Behind the gantry's beam stand two motors that need a cover, and two cable chains need a floor to roll on. One part should do both; 200 a year.

Origin: middle of the beam's back; x along, y backward, z up. The beam's edges are at z ±55, with M4 threads in both at x ±140 and ±420, y −5.5. Uprights reach back to y 22, from x ±446 to ±478, but beside the beam only beyond x ±468. The motors, at x ±439, are 56.4 square and 70 deep, and must come out backward. Belt adjusters within x ±37, z ±12 need a tool from behind.

The chains are 40 wide, centred on y 72, and weigh less than 0.5 kg each with their leads. Their ends take M3 screws at x ±366, y 63 and 81. Leads rise at x ±399, y 72, through 41 x 20 grommets. Two 16 mm sockets face down at x ±458, y 70.

A U-shaped tray laid over the beam's back gives cover and chain floor in one piece. I use 1.21 mm DC01, cut by laser, folded and powder coated.

The chains reach y 92, so I make the housing 99 mm deep, which also clears the 70 mm motors. Top and bottom lap 11 mm over the beam's edges and take its M4 screws. Cheeks folded at both ends close the housing behind the uprights. The laps are notched round them, wider at the bottom, where the uprights are full width.

Three windows in the back give access. Those at x ±439 are 62 wide and 76 high, so a 56.4 mm motor comes straight out. The middle one is 76 wide, and reaches both adjusters. Each has two 4.2 mm holes for clinch nuts, as a thread in 1.21 mm sheet would hold only two turns.

CAD program (CadQuery, mm):

```python
"""Beam housing."""

import cadquery as cq

THIN = 1.21
PAD = 15.88
CLEARANCE = {3: 3.4, 4: 4.5, 5: 5.5, 6: 6.6, 8: 9}
CLINCH_HOLE = 4.2
BASE_X = 430
BUTTON_HOLE = 16.2
CHANNEL_W = 110
CHANNEL_H = 54
END_SCREWS = [(46.5, 22.5), (49.5, 5.5)]
BEAM_X = 468
BEAM_Y = 158
UPRIGHT_X, UPRIGHT_T, UPRIGHT_W = BASE_X + PAD, 32, 76
OUTER_X = UPRIGHT_X + UPRIGHT_T
X_MOTOR = 439
HOUSING_Y, HOUSING_LAP, HOUSING_SCREW_X = 257, 147, (-420, -140, 140, 420)
HATCH_WINDOW, HATCH_SCREW = (62, 76), 45  # to both X motors and the tensioners
CHAIN_X = 349
CHAIN_Y = 230
CHAIN_SCREW = (17, 9)
RISER_X, RISER_SLOT, FEED_SOCKET = CHAIN_X + 50, (41, 20), (458, 228)


def either(half):
    return -half, half


def rounded(x, y, z, axis, radius):
    """A block from y[0] to y[1], with its two far edges along an axis rounded."""
    return (
        cq.Workplane("XY", origin=(0, y[0], 0))
        .box(x, y[1] - y[0], z, centered=(True, False, True))
        .edges(f">Y and |{axis}")
        .fillet(radius)
    )


half, deep, lap, long = CHANNEL_W / 2 + THIN, HOUSING_Y - BEAM_Y, HOUSING_LAP - BEAM_Y, OUTER_X - THIN
behind = UPRIGHT_W - CHANNEL_H + 0.5

# Sheets bent to an inner radius of one thickness
channel_x = 2 * (long - 1)
channel = rounded(channel_x, (lap, deep), 2 * half, "X", 2 * THIN).cut(
    rounded(channel_x, (lap, deep - THIN), 2 * (half - THIN), "X", THIN)
)
ends_z = 2 * (half - 2 * THIN - 1)
ends = rounded(2 * (OUTER_X + THIN), (behind, deep), ends_z, "Z", 2 * THIN).cut(
    rounded(2 * OUTER_X, (behind, deep - THIN), ends_z, "Z", THIN)
)
housing = channel.union(ends)

upper = cq.Workplane("XY", origin=(0, 0, half - THIN))
lower = cq.Workplane("XY", origin=(0, 0, -half))
back = cq.Workplane("XZ", origin=(0, deep, 0))

# Corner notches
for wall, start in ((upper, BEAM_X - 0.5), (lower, UPRIGHT_X - 0.5)):
    housing = housing.cut(
        wall.pushPoints([(x, (lap + behind) / 2) for x in either((start + long) / 2)])
        .rect(long - start, behind - lap)
        .extrude(THIN)
    )

housing = housing.cut(
    upper.pushPoints([(x, CHAIN_Y - BEAM_Y) for x in either(RISER_X)]).slot2D(*RISER_SLOT, 90).extrude(THIN)
)
housing = housing.cut(
    lower.pushPoints([(x, FEED_SOCKET[1] - BEAM_Y) for x in either(FEED_SOCKET[0])])
    .circle(BUTTON_HOLE / 2)
    .extrude(THIN)  # GX16
)

# Hatches; the middle one lies across
for x, window, screws in (
    (-X_MOTOR, HATCH_WINDOW, [(-X_MOTOR, z) for z in either(HATCH_SCREW)]),
    (0, HATCH_WINDOW[::-1], [(u, 0) for u in either(HATCH_SCREW)]),
    (X_MOTOR, HATCH_WINDOW, [(X_MOTOR, z) for z in either(HATCH_SCREW)]),
):
    housing = housing.cut(back.center(x, 0).rect(*window).extrude(THIN).edges("|Y").fillet(3))
    housing = housing.cut(back.pushPoints(screws).circle(CLINCH_HOLE / 2).extrude(THIN))

# Screws
housing = housing.cut(
    lower.pushPoints([(x, -END_SCREWS[1][1]) for x in HOUSING_SCREW_X])
    .circle(CLEARANCE[4] / 2)
    .extrude(2 * half)
)
housing = housing.cut(
    upper.center(0, CHAIN_Y - BEAM_Y)
    .rarray(2 * (CHAIN_X + CHAIN_SCREW[0]), 2 * CHAIN_SCREW[1], 2, 2)
    .circle(CLEARANCE[3] / 2)
    .extrude(THIN)
)

result = housing
```
